Inside a small mower's steel body, each drive axle needs a second support inboard of the side wall: a bought oval flange bearing, 90 × 55 mm, with two 10 mm holes level with the axle and 71 mm apart for M8 bolts. Measured from the axle's centre, the 2 mm steel floor lies 48 mm below and is flat for 49 mm to the rear; a motor passes 46 mm above. The bearing sits on the outboard face, and the 20 mm axle may end within the support. Batteries stand 9 mm inboard of the inboard face, and the bolt heads must fit in between. Bumps at the wheel press the bearing down with up to 620 N. The body is coated as a whole against wet grass, and ten supports are needed a year.

The load goes straight down into the floor, so an upright flat plate is enough. I cut it by laser from 3 mm S235, which welds to the steel floor and is coated with it; ten a year would not pay for a cast pedestal.

The foot is 90 mm wide, which keeps the weld on the flat part of the floor. Above it the plate widens to 120 mm to back the bearing's ears, then narrows to a top 32 mm above the axle, 14 mm clear of the motor. At axle height 120 − 24 − 2 × 9 = 78 mm of width remains, so 620 N gives 620 / (78 × 3) = 2.6 MPa in compression. The bearing carries the axle about 8 mm outboard of the plate's face, 9.5 mm from its mid-thickness, which adds 620 × 9.5 / (78 × 3² / 6) = 50 MPa in bending. S235 yields at 235 MPa, so 3 mm is enough.

The axle hole is 24 mm, 2 mm clear all round for a plate welded slightly out of place. The bolt holes are 9 mm, and with the bearing's 10 mm holes they let it shift until the axle turns freely. A standard M8 head, 5.3 mm high, clears the batteries.

The part in build123d (millimetres):

```python
"""Bearing bracket."""

from build123d import *

CLEAR = {3: 3.4, 4: 4.5, 5: 5.5, 6: 6.6, 8: 9, 10: 11}
FLOOR_Z = 95
SKIN_T = 2
FLOOR_TOP = FLOOR_Z + SKIN_T
AXLE_Z = 145
FLANGE_HOLES = 71
AXLE_HOLE_D = 24
BRACKET_T = 3
BRACKET = [(45, FLOOR_TOP - AXLE_Z), (60, -25), (60, 14), (25, 32)]  # about the axle


def outline(points, radii=(), plane=Plane.XY):
    """A polygon, with a radius at each corner that is given one."""
    with BuildSketch(plane) as sketch:
        with BuildLine():
            Polyline(*points, close=True)
        make_face()
        for point, r in zip(points, radii):
            if r:
                fillet(sketch.vertices().sort_by_distance(Vector(*point))[0], r)
    return sketch.sketch


def mirrored(half):
    return [*half, *[(-x, y) for x, y in half[::-1] if x]]


with BuildPart() as bracket:
    with BuildSketch():
        add(outline(mirrored(BRACKET), [0, *[8] * 6]))
        Circle(AXLE_HOLE_D / 2, mode=Mode.SUBTRACT)
        with GridLocations(FLANGE_HOLES, 0, 2, 1):
            Circle(CLEAR[8] / 2, mode=Mode.SUBTRACT)
    extrude(amount=BRACKET_T)

result = bracket.part
```
